Inside a robot's forearm this shaft joins the elbow motor to its reducer. Distances run along the common axis from the motor's flange. The motor shaft is 32 mm in diameter and ends at 58 mm, with a 10 mm wide key from 11 to 55 mm. The reducer's hub has a 32 mm keyed bore from 154 to 198.6 mm; it has no bearing of its own and rides on the shaft that drives it. A separate 35 mm tube, turning fast, crosses at right angles at 120 mm, its axis 29 mm above ours. The shaft goes in from the motor's side, through a 60 mm opening in the wall. Peak torque is 65 Nm at up to 5,500 rpm. The build is 60 a year.

The crossing tube comes to within 11.5 mm of this axis. A straight 32 mm shaft has a 16 mm radius and would hit it, so I turn a waist of 18 mm diameter from 102 to 138 mm, which leaves 2.5 mm. At 65 Nm the waist sees 16T/πd³ = 57 MPa in shear. Heat-treated 42CrMo4 leaves a wide margin for shocks.

The motor end is a 50 mm socket, bored 32.03 mm to slide over the motor shaft, and it passes the 60 mm opening. A 10 mm slot, open at the end, lets the motor's key enter as the motor is pushed home.

The other end is 31.98 mm in diameter and stops at 198 mm, just short of the bore's floor. It has a seat for a 10 × 8 × 36 mm key. The motor's shaft alone carries ours, through the socket, and the hub rides on this end. I give it no bearing, but the 0.03 mm of play over the socket's 50 mm can let the middle of the hub, 118 mm past the socket's floor, stand 0.015 + 118 × 0.03/50 = 0.09 mm off the axis. Before the first arm runs at full speed, the run-out there must be measured and held against the reducer maker's limit.

CAD program (CadQuery, mm):

```python
"""A3 shaft."""

import cadquery as cq

BIG_MOTOR_SHAFT, BIG_MOTOR_SHAFT_LENGTH, BIG_MOTOR_KEY_W = 32, 58, 10
A3_GEAR_FRONT, A3_GEAR_FLANGE, A3_GEAR_LENGTH = 36, 45, 137
MOTOR_GAP = 34  # from a reducer's back to its motor's flange
# the end of a shaft that takes a large motor's shaft
SOCKET_D, SOCKET_BORE, SOCKET_LENGTH, SOCKET_DEPTH, SOCKET_GAP, SOCKET_SLOT = 50, 32.03, 60, 50, 8, 49
LARGE_KEY_W, LARGE_KEY_LENGTH, LARGE_KEY_SUNK = 10, 36, 5
FOREARM_SEAT, FOREARM_MOTOR = -110, 120
EDGE = 0.5  # lead-in on every outer corner

A3_AT_Y = FOREARM_SEAT - (A3_GEAR_FRONT + A3_GEAR_FLANGE)
A3_SHAFT_END = FOREARM_MOTOR - A3_AT_Y - A3_GEAR_LENGTH - MOTOR_GAP + BIG_MOTOR_SHAFT_LENGTH
A3_WAIST = (18, (FOREARM_MOTOR - 18, FOREARM_MOTOR + 18))  # the A5 drive shaft crosses here
A3_KEY_Z = A3_SHAFT_END - LARGE_KEY_LENGTH / 2 - 4


def turned(contour):
    """The solid turned about z from a contour (diameter, z)."""
    points = [(0, contour[0][1]), *[(d / 2, z) for d, z in contour], (0, contour[-1][1])]
    return cq.Workplane("XZ").polyline(points).close().revolve(360, (0, 0, 0), (0, 1, 0))


def groove(d, zs):
    """All that a turned groove takes away."""
    return cq.Workplane("XY", origin=(0, 0, zs[0])).circle(d / 2 + 10).circle(d / 2).extrude(zs[1] - zs[0])


def keyseat(d, z):
    """A key's pocket on the +x side of a shaft, with its middle at z."""
    return (
        cq.Workplane("YZ", origin=(d / 2 - LARGE_KEY_SUNK, 0, z))
        .slot2D(LARGE_KEY_LENGTH, LARGE_KEY_W, 90)
        .extrude(d)
    )


def socket_slot():
    """The open slot for the key of a large motor's shaft."""
    w = BIG_MOTOR_KEY_W
    return (
        cq.Workplane("YZ", origin=(BIG_MOTOR_SHAFT / 2 - 2, 0, SOCKET_GAP + (SOCKET_SLOT - w) / 2))
        .slot2D(SOCKET_SLOT + w, w, 90)
        .extrude(SOCKET_D)
    )


shoulder = SOCKET_GAP + SOCKET_LENGTH + 8
shaft_d = BIG_MOTOR_SHAFT - 0.02

outside = turned([
    (SOCKET_D - 2 * EDGE, SOCKET_GAP),
    (SOCKET_D, SOCKET_GAP + EDGE),
    (SOCKET_D, shoulder - EDGE),
    (SOCKET_D - 2 * EDGE, shoulder),
    (shaft_d, shoulder),
    (shaft_d, A3_SHAFT_END - EDGE),
    (shaft_d - 2 * EDGE, A3_SHAFT_END),
])

# The bore for a large motor's shaft
socket_bore = turned([
    (SOCKET_BORE + 2 * EDGE, SOCKET_GAP),
    (SOCKET_BORE, SOCKET_GAP + EDGE),
    (SOCKET_BORE, SOCKET_GAP + SOCKET_DEPTH),
])

result = (
    outside
    .cut(socket_bore)
    .cut(socket_slot())
    .cut(groove(*A3_WAIST))
    .cut(keyseat(BIG_MOTOR_SHAFT, A3_KEY_Z))
)
```
